At the end of a bar robot's wrist this part joins three things. Behind it is a round adapter, 52 mm across, with a pilot of 20 that stands 3 mm out; four M5 screws on a 31.5 circle pass through both. In front, a shaker's clamp, 52 wide, bears from 17 to 30 above the pilot's centre and can take threads from behind. Below, 66 under that centre, a 4 mm steel fork that also supports the shaker is screwed on from underneath. The shaker's axis lies 78 ahead of the part's front face, and opening a valve pushes down there with 20 N. The tool is rinsed and wiped daily; 100 are built a year.

All three neighbours meet on one flat plate, so I mill it from 6061-T6: 52 wide like clamp and adapter, 96 high, from the fork's level to the clamp's top.

The load is small. 20 N at 82 mm from the plate's middle is 1.6 N m, or 5 MPa in the 32 x 8 mm that the pilot's bore leaves. The fork's screws set the thickness instead: they need M4 threads in the lower edge, and 8 mm leaves 2 mm of wall on each side of them. They stand 34 mm apart and 10 deep.

A 20 mm bore fits the adapter's pilot. The heads of the four M5 screws lie on the front face and end 1.6 mm below the clamp. The clamp's two M4 screws come from behind, 36 mm apart. Their heads are sunk 4.5 mm, so nothing stands out beside the adapter.

Anodising lets the plate stand daily rinsing.

The model, in build123d:

```python
"""Tool plate. Drawn across the tool: x sideways and y up from the pilot's centre, z ahead from the wrist's flange, which lies behind the adapter, 26 from the plate's back."""

import math
from types import SimpleNamespace as Sizes
from build123d import *

CUT = Mode.SUBTRACT
PITCH = {3: 0.5, 4: 0.7, 5: 0.8, 6: 1, 8: 1.25, 12: 1.5}
CLEAR = {3: 3.4, 4: 4.5, 5: 5.5, 6: 6.6, 8: 9}
COUNTERBORE = {3: 6, 4: 7.5, 5: 9.5, 6: 11}
LEAD = 0.5  # lead-in chamfer of seats and spigots


def along(r, angle, about=(0, 0)):
    return about[0] + r * math.cos(math.radians(angle)), about[1] + r * math.sin(math.radians(angle))


def circle_of(pcd, count, start=0, about=(0, 0)):
    return [along(pcd / 2, start + 360 * k / count, about) for k in range(count)]


ON_Y = Location(Plane.ZX)


def outline(*points):
    """A polygon; a third number rounds that corner."""
    with BuildSketch() as sketch:
        with BuildLine():
            ends = []
            for before, here, after in zip(points[-1:] + points[:-1], points, points[1:] + points[:1]):
                p, r = Vector(here[:2]), here[2] if len(here) > 2 else 0
                a, b = (Vector(before[:2]) - p).normalized(), (Vector(after[:2]) - p).normalized()
                half = math.acos(a.dot(b)) / 2
                ends.append((p + a * r / math.tan(half), p + b * r / math.tan(half)))
                if r:
                    ThreePointArc(ends[-1][0], p + (a + b).normalized() * (r / math.sin(half) - r), ends[-1][1])
            for (_, start), (end, _) in zip(ends, ends[1:] + ends[:1]):
                if (end - start).length > 1e-6:
                    Line(start, end)
        make_face()
    return sketch.sketch


def rectangle(xs, ys, r=0):
    return outline((xs[0], ys[0], r), (xs[1], ys[0], r), (xs[1], ys[1], r), (xs[0], ys[1], r))


def slab(sketch, z0, z1, mode=Mode.ADD, on=Location()):
    extrude(on * Pos(0, 0, z0) * sketch, amount=z1 - z0, dir=Plane(on).z_dir, mode=mode)


def lathe(*profile, mode=Mode.ADD, on=Location()):
    """Revolves a profile of (diameter, z) or (diameter, z, corner radius)."""
    revolve(on * Location(Plane.XZ) * outline(*[(p[0] / 2, *p[1:]) for p in profile]), Axis(on.position, Plane(on).z_dir), mode=mode)


def disc(d, z0, z1, at=((0, 0),), mode=Mode.ADD, on=Location()):
    with Locations(*[on * Pos(x, y, (z0 + z1) / 2) for x, y in at]):
        Cylinder(d / 2, abs(z1 - z0), mode=mode)


def hole(d, z0, z1, at=((0, 0),), on=Location()):
    disc(d, z0, z1, at, CUT, on)


def seat(d, mouth, floor, on=Location()):
    """A bore with a lead-in at its mouth."""
    lead = math.copysign(LEAD, floor - mouth)
    lathe((0, mouth), (d + 2 * LEAD, mouth), (d, mouth + lead), (d, floor), (0, floor), mode=CUT, on=on)


def tapped(m, mouth, end, at=((0, 0),), on=Location()):
    """A blind thread; its core hole runs two pitches further."""
    hole(m, mouth, end, at, on)
    hole(m - PITCH[m], end, end + math.copysign(2 * PITCH[m], end - mouth), at, on)


def sunk(m, mouth, head, end, at=((0, 0),), on=Location()):
    """A counterbored hole for a cap screw whose head bears at head."""
    hole(COUNTERBORE[m], mouth, head, at, on)
    hole(CLEAR[m], head, end, at, on)


FLAT_14 = Sizes(od=55, height=20, pcd=49, screws=6, pilot=28, out=25, out_d=40, out_pcd=31.5, recess=20, shaft=8)  # output to ISO 9409-1-31.5-4-M5
ISO_HOLES = circle_of(FLAT_14.out_pcd, 4, 45)
PLATE_BACK = 26
PLATE_FACE = 34
TOOL_HALF = 26
TOOL_LOW = -66
SHANK = (17, 30)
SADDLE_SCREWS = [(y, sum(SHANK) / 2) for y in (-18, 18)]
FORK_SCREWS = [((PLATE_BACK + PLATE_FACE) / 2, y) for y in (-17, 17)]

with BuildPart() as plate:
    slab(rectangle((-TOOL_HALF, TOOL_HALF), (TOOL_LOW, SHANK[1]), 4), PLATE_BACK, PLATE_FACE)
    seat(FLAT_14.recess, PLATE_BACK, PLATE_FACE)
    hole(CLEAR[5], PLATE_BACK, PLATE_FACE, ISO_HOLES)
    sunk(4, PLATE_BACK, PLATE_BACK + 4.5, PLATE_FACE, SADDLE_SCREWS)
    tapped(4, TOOL_LOW, TOOL_LOW + 10, FORK_SCREWS, ON_Y)

result = plate.part
```
